- Last gear of a brush drive: it carries one end of a floor roller and turns it at 1,200 rpm, with 0.05 N m rated and 0.1 at peak.
- Datum: roller axis; z 0 on the gear case's mounting plane, +z away from the roller.
- Driving pinion: module 1, 20 teeth, unshifted, 24 mm away, teeth from z 6.7 to 14.3.
- Ball bearing 6 × 13 × 5 at z 1 to 6.
- Case cover: hole 6.2, z 14.8 to 16.8. Room for the gear: radius 15.8.
- Roller: square socket 4.3 wide, from z -2 to -9.2. The roller must pull off along the axis for cleaning.
- Fine dust; grease only at assembly.
- 300,000 a year.

A centre distance of 24 with a 20-tooth pinion of module 1 fixes 28 teeth. Everything else is about saving joints: gear, bearing journal and drive pin are one acetal moulding, so no press fit has to carry torque.

The teeth are 5 wide, from z 9.2 to 14.2, and lie wholly within the pinion's width. A 2.2 web joins a thin rim to the hub, and a 3 mm core runs up the shaft. Both keep the walls even, so the gear shrinks round.

The journal is 6.04 and grips the bearing's inner ring. A 6 mm stub runs in the cover's hole and steadies the far end.

The roller sits on a 4 mm square pin that ends at z -8, so it enters the socket by 6. At 0.1 N m its torsional stress is 100 / (0.208 × 4³) = 7.5 MPa, which acetal carries easily.

CAD program (CadQuery, mm):

```python
"""Roller gear."""

from math import acos, cos, degrees, pi, radians, sin, tan
import cadquery as cq

DRAFT = 0.6
BACKLASH, PRESSURE_ANGLE = 0.08, 20
CASE_T = 2
HEAD_STAGES = [(1, 28, 20), (0.5, 60, 12)]
HEAD_DEPTH = 14.8


def polar(r, angle):
    return r * cos(radians(angle)), r * sin(radians(angle))


def narrowing(length):
    """What a drafted wall moves in over a length."""
    return length * tan(radians(DRAFT))


def teeth(module, count):
    """Outline of involute teeth, the first along +x."""
    alpha, pitch_r = radians(PRESSURE_ANGLE), module * count / 2
    base, tip, root = pitch_r * cos(alpha), pitch_r + module, pitch_r - module * 1.25
    middle = (base + tip) / 2

    def involute(a):
        return tan(a) - a

    def half(r):
        return degrees((pi / 2 - BACKLASH) / count + involute(alpha) - involute(acos(base / r)))

    outline = cq.Workplane("XY", origin=(0, 0, 9.2)).moveTo(*polar(root, -half(base)))
    for k in range(count):
        a = 360 * k / count
        if k:
            outline = outline.lineTo(*polar(root, a - half(base)))
        outline = (
            outline.lineTo(*polar(base, a - half(base)))
            .threePointArc(polar(middle, a - half(middle)), polar(tip, a - half(tip)))
            .lineTo(*polar(tip, a + half(tip)))
            .threePointArc(polar(middle, a + half(middle)), polar(base, a + half(base)))
            .lineTo(*polar(root, a + half(base)))
        )
    return outline.close()


def lathe(*corners):
    """(r, z) corners revolved about z."""
    return cq.Workplane("XZ").polyline(corners).close().revolve(360, (0, 0, 0), (0, 1, 0))


module, count = HEAD_STAGES[0][:2]
top = HEAD_DEPTH + CASE_T
rim_r, hub_r = (module * (count - 2.5) - 3.2) / 2, 7.6 / 2

# wheel, cored to a web
wheel = teeth(module, count).extrude(5)
core = lathe(
    (hub_r, 14.2),
    (rim_r, 14.2),
    (rim_r - narrowing(2.8), 11.4),
    (hub_r + narrowing(2.8), 11.4),
)

shaft = lathe(
    (0, -1),
    (2.72, -1),
    (3.02, -0.7),  # seat of a bearing 686
    (3.02, 6),
    (4 - narrowing(3.2), 6),
    (4, 9.2),
    (3.7, 9.2),
    (3.7, HEAD_DEPTH - 0.15),
    (3, HEAD_DEPTH - 0.15),
    (3, top - 0.3),
    (2.7, top),
    (0, top),
)

# square pin that drives the roller
pin = (
    cq.Workplane("XY", origin=(0, 0, -1))
    .placeSketch(cq.Sketch().rect(4, 4).vertices().fillet(0.5))
    .extrude(-7, taper=DRAFT)
)

bore = lathe((0, 0.5), (1.5 - narrowing(top - 0.5), 0.5), (1.5, top), (0, top))

result = wheel.cut(core).union(shaft).union(pin).cut(bore)
```
